In the barrel of a fire nozzle, this part holds a stainless M10 stem, with a stainless nut, on the centre line and calms the swirl left by the pipe bends, while 32 L/s passes on to a 44 mm throat. It sits in a 60.3 mm bore, clamped lengthwise between two flat faces that stand 40 mm apart and have 54 mm openings. The stem's 15 mm shoulder bears on its front and an M10 nut, 16 mm across flats, on its rear, and the water pulls the stem forward with at most 2.4 kN. The nozzle is used with unfiltered site water, and 300 are made a year.

Everything the part needs is the same along its length: an outer ring, a hub and vanes. That suits an extrusion in 6063-T6, sawn and faced to 40 mm. Extruded sizes stray by a few tenths of a millimetre, too much for 0.3 mm of play in the bore and 0.1 mm round the stem. So the profile is ordered 62 mm outside with a solid hub, and while it is in the lathe for facing, the outside is turned to 60 mm and the hub drilled 10.1 mm. A year's need is only 12 m of profile, against milling six deep channels 300 times.

The ring is 60 mm outside and 54 mm inside, so it fits the bore and lines up with both openings. The hub is 19 mm, just wide enough to hide the nut's corners from the flow, and is bored 10.1 mm for the stem. Six vanes, 2.5 mm thick, join them.

About 1,730 mm² stays open, more than the throat's 1,520 mm², so the support is not the narrowest place. Strength is no issue: 2.4 kN over six vanes 40 mm long is 4 MPa of shear. Their length is there to straighten the water.

Bare 6063 pits in site water where it touches a stainless stem and nut, so the part is anodised 20 µm thick and sealed after machining. About half of the film grows outward, which narrows the stem's bore and widens the outside by only 0.02 mm each. That leaves 0.08 mm of play round the stem and 0.28 mm in the nozzle's bore.

CAD program (FreeCAD, mm):

```python
"""Core support. Its vanes also straighten the flow."""

import math

import FreeCAD as App
import Part
from FreeCAD import Vector

# Sizes as machined; the part is then anodised 20 µm thick and sealed
NOZZLE_BORE = 54
SUPPORT_D, SUPPORT_L, SUPPORT_HUB_D, SUPPORT_BORE, VANES, VANE_T = 60, 40, 19, 10.1, 6, 2.5

ring = Part.makeCylinder(SUPPORT_D / 2, SUPPORT_L).cut(Part.makeCylinder(NOZZLE_BORE / 2, SUPPORT_L))
hub = Part.makeCylinder(SUPPORT_HUB_D / 2, SUPPORT_L)
vane = Part.makeBox((NOZZLE_BORE + 1) / 2, VANE_T, SUPPORT_L, Vector(0, -VANE_T / 2, 0))
vanes = [vane.rotated(Vector(0, 0, 0), Vector(0, 0, 1), i * 360 / VANES) for i in range(VANES)]
support = ring.multiFuse([hub] + vanes).removeSplitter()

# Upright edges where the vanes meet the hub and the ring
corners = [
    e for e in support.Edges
    if e.BoundBox.ZLength > SUPPORT_L / 2
    and math.hypot(e.CenterOfMass.x, e.CenterOfMass.y) < SUPPORT_D / 2 - 1
]
support = support.makeFillet(1.5, corners)
support = support.cut(Part.makeCylinder(SUPPORT_BORE / 2, SUPPORT_L))

result = support
Part.show(result)
```
